Please design the left half of the torch's head. Datum: grip axis at the foot, x back, z up; the halves meet at y = 0.

- Nozzle shroud: axis rises 15° forward through (−19.4, 105), where the head ends. Neck 17.2 × 1.7, flange 18.2 × 1.5 behind.
- Burner lug, 8.4 from that axis: takes an M1.6 × 6 screw, 7.5 behind the head's front.
- Igniter: 6 square, centred on x 15.7, foot at z 66, pressed down with 60 N.
- Button: shank 12.7 wide, x 9.1 to 20.25, slides 4 vertically. Its spine, 2.4 thick from x 7.2, has its top at z 102.3 when pressed and stops the rise.
- Tank: 25 across; lid rim 26.6 × 3 from z 65, flat at x −12.5.
- Grip sleeve: bore 28.8, outside 30, top at z 73.5, notched 16.5 wide behind.
- Lock knob: 9.7 × 4.2, at z 88.2, slides from x 2.9 to 5.9. Its bolt, 2.5 thick with its underside at z 84, reaches it by a 3.6 × 2 key and has a sprung tooth, 5.9 ahead of the knob's centre.
- Gas lever's pin: 1.5 × 14, centred across the grip at x 3.2, z 79.6; to be kept from working out.
- Right half: 1.2 mm pins at (3.5, 107.3), (−11.7, 79), (16, 64.3).

The nozzle runs hot. 200,000 a year.

The hot nozzle and the 60 N on the igniter point to glass-filled nylon, PA6-GF30. It is moulded and parted on the middle plane, so ribs and bosses lie along the pull.

A 1.6 mm lip closes round the shroud's neck with 0.1 mm to spare and traps the flange. Below, a 28.6 mm spigot enters the sleeve. A groove in it holds the lid's rim, and a rib meets the rim's flat so that the tank can't turn. The groove leaves 0.9 mm of wall, which the sleeve backs.

The igniter stands on a 1.6 mm rib. With half the load on each shell, that is 30 / (1.6 × 3) = 6.25 MPa. The button's channel is 13.2 mm wide, for 0.25 mm of play a side.

The knob slides in a 13.2 × 4.7 mm window. Behind it a shelf carries the bolt, with two notches 3 mm apart for the tooth. The screw's head sits in a round recess, and three holes take the pins.

CAD program (CadQuery, mm):

```python
"""Left shell."""

from math import cos, radians, sin, tan
import cadquery as cq

DRAFT = 0.6
PLAY = 0.25  # between moulded pieces that slide
GRIP_D, SLEEVE_WALL = 30, 0.6
COLLAR_Z = 73.5
SPIGOT_Z = 61
TILT, NOSE_X, NOSE_Z = 15, -19.4, 105
NOZZLE = cq.Plane((NOSE_X, 0, NOSE_Z), (0, -1, 0), (-cos(radians(TILT)), 0, sin(radians(TILT))))
WALL = 1.5
BARREL_R, BAND_R, BAND_W, LIP_W = 10.7, 10.9, 2, 1.6
BARREL_END, FACET_X, FACET_Y = 8.8, 2.7, 8.2
LEDGE_DROP, LEDGE_Z, LEDGE_R = 4.2, 92.8, 50  # the step along each side
POCKET_X, POCKET_Y, POCKET_Z, POCKET_R = 22, 8, 62, 4
CHANNEL_X, CHANNEL_Y = 20.5, 6.6  # the button's guide
SCREW_BACK = 7.5
SCREW_Y = 9.5
NECK = [(COLLAR_Z, 15, 15), (75, 15, 15), (76.5, 15, 15), (78, 14.8, 14.7), (79.5, 14.4, 14), (82, 13.9, 13), (84.5, 13.8, 12.5), (87, 14.1, 12.2),
        (89.3, 15.2, 12), (91.2, 17.3, 11.9), (93.2, 22, 11.8), (96, 31, 11.7), (102, 51, 11.5)]
NECK_ROOM = [(69.5, 12.9, 12.9), (73, 13, 13), (76.5, 13.1, 13.1), (79.5, 12.7, 12.2), (82, 12.3, 11.4), (85, 12.2, 10.8), (88, 12.7, 10.5),
             (91, 14.3, 10.3), (94, 18.5, 10.1), (97, 27, 10), (100, 37, 9.9)]
DOWELS, DOWEL_D = [(3.5, 107.3), (-11.7, 79), (16, 64.3)], 1.2
WINDOW_X, WINDOW_Z, WINDOW_L, WINDOW_H, WINDOW_Y = 4.4, 88.2, 13.2, 4.7, 7.8
LOCK_TRAVEL = 3
KEY = (3.6, 2)
SHELF_Z = 84
BOLT_T = 2.5
TOOTH_X = -3
NOTCH = 0.95
STROKE = 4
SPINE_Z = 102.3
SPINE_T = 2.4
IGNITER_X = 15.7
IGNITER_Z = 66
IGNITER_W = 6
CRADLE_RIBS, RIB_T = [(11.3, 68.5), (11.3, 71.3), (13.5, 77.3)], 1.2  # front end and height
TANK_Z = 9
TANK_H = 56
TANK_D = 25
LID_Z, LID_T, LID_D = TANK_Z + TANK_H, 3, 26.6
SLEEVE_BORE = GRIP_D - 2 * SLEEVE_WALL
SPIGOT = dict(lead=(SLEEVE_BORE - 0.6, 1.5, SLEEVE_BORE - 0.2), seat=(SLEEVE_BORE - 0.2, COLLAR_Z - SPIGOT_Z - 1))
TANK_SEAT = dict(mouth=(TANK_D + 0.4, LID_Z - SPIGOT_Z + 1.9), groove=(LID_D + 0.2, LID_T + 0.2), ledge=(TANK_D - 0.2, 2))
PIVOT_X = 3.2
PIVOT_Z = 79.6
PIN_L = 14
LUG_OUT = 8.4
SHROUD = dict(neck=(17.2, LIP_W + 0.1))


def trace(steps):
    """The (diameter, height) corners of a row of steps."""
    points, z = [], 0
    for d, length, *upper in steps.values():
        points += [p for p in ((d, z), (*(upper or [d]), z + length)) if p not in points]
        z += length
    return points


def round_piece(steps):
    """A piece of revolution about z."""
    corners = trace(steps)
    outline = [(0, 0), *[(d / 2, z) for d, z in corners], (0, corners[-1][1])]
    return cq.Workplane("XZ").polyline(outline).close().revolve(360, (0, 0, 0), (0, 1, 0))


def prism(corners, depth, taper=0):
    """An extrusion from the parting, narrowed by its draft, of corners (u, v), or (u, v, radius) where one is round."""
    outline = cq.Sketch().polygon([c[:2] for c in corners + corners[:1]])
    for u, v, radius in (c for c in corners if len(c) == 3):
        outline = outline.reset().vertices(cq.selectors.NearestToPointSelector((u, v, 0))).fillet(radius)
    return cq.Workplane("XZ").placeSketch(outline.reset()).extrude(depth, taper=taper)


def flare(start, corners, depth, taper):
    """A sharp-cornered extrusion that starts so far from the parting and widens outward; its corners run anticlockwise."""
    points = [cq.Vector(u, v, 0) for u, v in corners]
    growth = depth * tan(radians(taper))
    near, far = [], []
    for before, point, after in zip(points[-1:] + points[:-1], points, points[1:] + points[:1]):
        a, b = (point - before).normalized(), (after - point).normalized()
        moved = point + (a - b) * (growth / a.cross(b).z)
        near.append(cq.Vector(point.x, -start, point.y))
        far.append(cq.Vector(moved.x, -start - depth, moved.y))
    sides = [[near[i - 1], near[i], far[i], far[i - 1]] for i in range(len(near))]
    faces = [cq.Face.makeFromWires(cq.Wire.makePolygon(outline, close=True)) for outline in [near, far, *sides]]
    return cq.Workplane(obj=cq.Solid.makeSolid(cq.Shell.makeShell(faces)))


def rib(x0, x1, z0, z1, tip=0):
    """A rib of the left shell that thickens from its tip, so far from the parting, toward the wall."""
    return flare(tip, [(x0, z0), (x1, z0), (x1, z1), (x0, z1)], GRIP_D / 2, DRAFT)


def nose(forward, up):
    """The (x, z) of a point that is measured from the nozzle's root."""
    point = NOZZLE.toWorldCoords((0, up, forward))
    return point.x, point.z


def left_half(piece):
    """What lies on the left of the parting."""
    return piece.cut(cq.Workplane("XZ").rect(200, 300).extrude(-GRIP_D))


def neck(rows, rear):
    """The left half of the neck and a little more: two quarter ellipses a section, lofted at even steps along the rows."""
    course = cq.Edge.makeSpline([cq.Vector(*row) for row in rows])
    turns = [radians(a) for a in range(-15, 196, 15)]
    sections = []
    for n in range(25):
        z, front, half = course.positionAt(n / 24).toTuple()
        side = cq.Edge.makeSpline([cq.Vector((rear if cos(t) > 0 else front) * cos(t), -half * sin(t), z) for t in turns], parameters=turns)
        sections.append(cq.Wire.assembleEdges([side, cq.Edge.makeLine(side.endPoint(), side.startPoint())]))
    return cq.Workplane(obj=cq.Solid.makeLoft(sections))


def below_ledge(inset):
    """All that lies under the step and behind the front face, by so much."""
    x, z = nose(0, -LEDGE_DROP - inset)
    knee = (x + (z - LEDGE_Z + inset) / tan(radians(TILT)), LEDGE_Z - inset, LEDGE_R + inset)
    return prism([nose(-inset, -50), (30, 50), (30, LEDGE_Z - inset), knee, nose(-inset, -LEDGE_DROP - inset)], GRIP_D, DRAFT)


def barrel_plan(inset):
    """The barrel seen from above: its rear face and the facet beside it."""
    end, facet = BARREL_END - inset, FACET_X - inset / 2
    outline = [(-30, 0), (-30, -12), (facet - 3, inset - 12), (facet, inset - BARREL_R), (end - 0.1, inset - FACET_Y), (end, 0)]
    return cq.Workplane("XY", origin=(0, 0, 80)).polyline(outline).close().extrude(40)


def pocket(front, rear, half, bottom, radius):
    """The left half of the igniter's pocket."""
    top = LEDGE_Z + 1
    return (
        prism([(front, bottom), (rear, bottom, radius + 0.5), (rear, top), (front, top)], half, DRAFT)
        .faces("<Y").edges()
        .filter(lambda e: e.Center().x > front + 1 and e.Center().z < top - 1)
        .fillet(radius)
    )


def on_ledge_rim(edge):
    """Whether an edge goes round the outside of the step or of the front face."""
    middle = edge.Center()
    curved = edge.Length() - (edge.endPoint() - edge.startPoint()).Length > 0.01
    return middle.z > LEDGE_Z - 0.3 and middle.y < -1 and (curved or middle.y < 0.5 - POCKET_Y)


def shell_skin():
    """The outside of the left shell, without the lock's window."""
    body = (
        neck(NECK, GRIP_D / 2)
        .union(pocket(BARREL_END, POCKET_X, POCKET_Y, POCKET_Z, POCKET_R))
        .intersect(below_ledge(0))
        .edges().filter(on_ledge_rim).fillet(0.5)
    )
    barrel = (
        cq.Workplane(cq.Plane(NOZZLE.origin, NOZZLE.yDir, (0, 1, 0)))
        .polyline([(0, -1), (BAND_R - 1.6, -1), (BAND_R, 0.6), (BAND_R, BAND_W), (BARREL_R - 0.15, BAND_W + 0.1), (BARREL_R, BAND_W + 0.4), (BARREL_R, 35), (0, 35)])
        .close()
        .revolve(360, (0, 0, 0), (0, 1, 0))
        .intersect(barrel_plan(0))
    )
    body = (
        body.union(barrel)
        .cut(flare(-1, [nose(0, -20), nose(0, 20), nose(9, 20), nose(9, -20)], 16, 2 * DRAFT))
        .union(round_piece(SPIGOT).translate((0, 0, SPIGOT_Z)))
    )
    screw_head = cq.Workplane("XZ", origin=(0, -SCREW_Y, 0)).moveTo(*nose(-SCREW_BACK, 0)).circle(1.7).extrude(3, taper=-2)
    return left_half(body).cut(screw_head)


def shell_room():
    """The room in the left shell, run out through its openings, with the ribs that both shells have."""
    bore = round_piece(dict(bore=(2 * (BARREL_R - WALL), 35 - LIP_W), lip=(SHROUD["neck"][0] + 0.2, 4)))
    barrel = (
        cq.Workplane(obj=bore.val().moved(cq.Location(NOZZLE) * cq.Location((0, 0, -35))))
        .union(cq.Workplane(NOZZLE).workplane(offset=-LIP_W).polyline([(0, 0), (7.8, 0), (7.6, -6.2), (0, -6.3)]).close().extrude(-30))
        .intersect(barrel_plan(WALL))
    )
    room = (
        neck(NECK_ROOM, GRIP_D / 2 - 1.8)
        .intersect(below_ledge(LIP_W))
        .union(barrel)
        .union(round_piece(TANK_SEAT).translate((0, 0, SPIGOT_Z - 2)))
    )
    room = (
        left_half(room)
        .union(pocket(BARREL_END - 0.25, CHANNEL_X, CHANNEL_Y, POCKET_Z + 1.7, POCKET_R - 1.7))
        .union(prism([(6.5, 88), (10, 88), (10, SPINE_Z + STROKE), (6.5, SPINE_Z + STROKE)], SPINE_T / 2 + PLAY))
    )
    # Key for the lid's flat, pad and cradle of the igniter, keeper of the lever's pin
    for piece in [rib(-15, -TANK_D / 2 - 0.15, LID_Z - 1, LID_Z + LID_T + 1), rib(IGNITER_X - 0.8, IGNITER_X + 0.8, POCKET_Z, IGNITER_Z),
                  *[rib(x, POCKET_X, z, z + RIB_T) for x, z in CRADLE_RIBS], rib(PIVOT_X - 0.5, PIVOT_X + 0.5, PIVOT_Z - 1.2, PIVOT_Z + 1.2, PIN_L / 2 + 0.5)]:
        room = room.cut(piece)
    room = room.union(cq.Workplane("XZ").moveTo(IGNITER_X, 74).rect(IGNITER_W + 0.2, 12).extrude(IGNITER_W / 2 + 0.1))
    # Bosses of the dowels and the screw
    return (
        room.cut(cq.Workplane("XZ").pushPoints(DOWELS).circle(DOWEL_D / 2 + 1).extrude(12, taper=-DRAFT))
        .cut(cq.Workplane("XZ", origin=(0, 0.05 - LUG_OUT, 0)).moveTo(*nose(-SCREW_BACK, 0)).circle(2.6).extrude(3))
        .union(cq.Workplane("XZ").moveTo(*nose(-SCREW_BACK, 0)).circle(0.9).extrude(SCREW_Y))
    )


def left_skin():
    window = cq.Sketch().rect(WINDOW_L, WINDOW_H).vertices().fillet(0.9).reset()
    return shell_skin().cut(cq.Workplane("XZ", origin=(WINDOW_X, -WINDOW_Y, WINDOW_Z)).placeSketch(window).extrude(6, taper=-DRAFT))


def left_room():
    # With the back of the window, the bolt's shelf, its gusset and slot, and the dowels' holes
    front = WINDOW_X - WINDOW_L / 2 - WALL
    notches = [(x + side * NOTCH, SHELF_Z - NOTCH * (side == 0)) for x in (TOOTH_X + LOCK_TRAVEL, TOOTH_X) for side in (1, 0, -1)]
    return (
        shell_room()
        .cut(flare(CHANNEL_Y, [(front, SHELF_Z - 1), (13, SHELF_Z - 1), (13, 95), (1, 95), (1, 91.6), (front, 91.6)], 8, DRAFT))
        .cut(flare(CHANNEL_Y - BOLT_T - 0.2, [(front - 1, SHELF_Z - WALL), (12.2, SHELF_Z - WALL), (12.2, SHELF_Z), *notches, (front - 1, SHELF_Z)], 10, DRAFT))
        .cut(rib(9.9, 9.9 + RIB_T, SHELF_Z - 5.5, SHELF_Z - 1, CHANNEL_Y - BOLT_T - 0.2))
        .union(cq.Workplane("XZ").moveTo(WINDOW_X, WINDOW_Z).rect(KEY[0] + LOCK_TRAVEL, KEY[1] + PLAY).extrude(WINDOW_Y))
        .union(cq.Workplane("XZ").pushPoints(DOWELS).circle(DOWEL_D / 2 + 0.05).extrude(3))
    )


result = left_skin().cut(left_room())
```
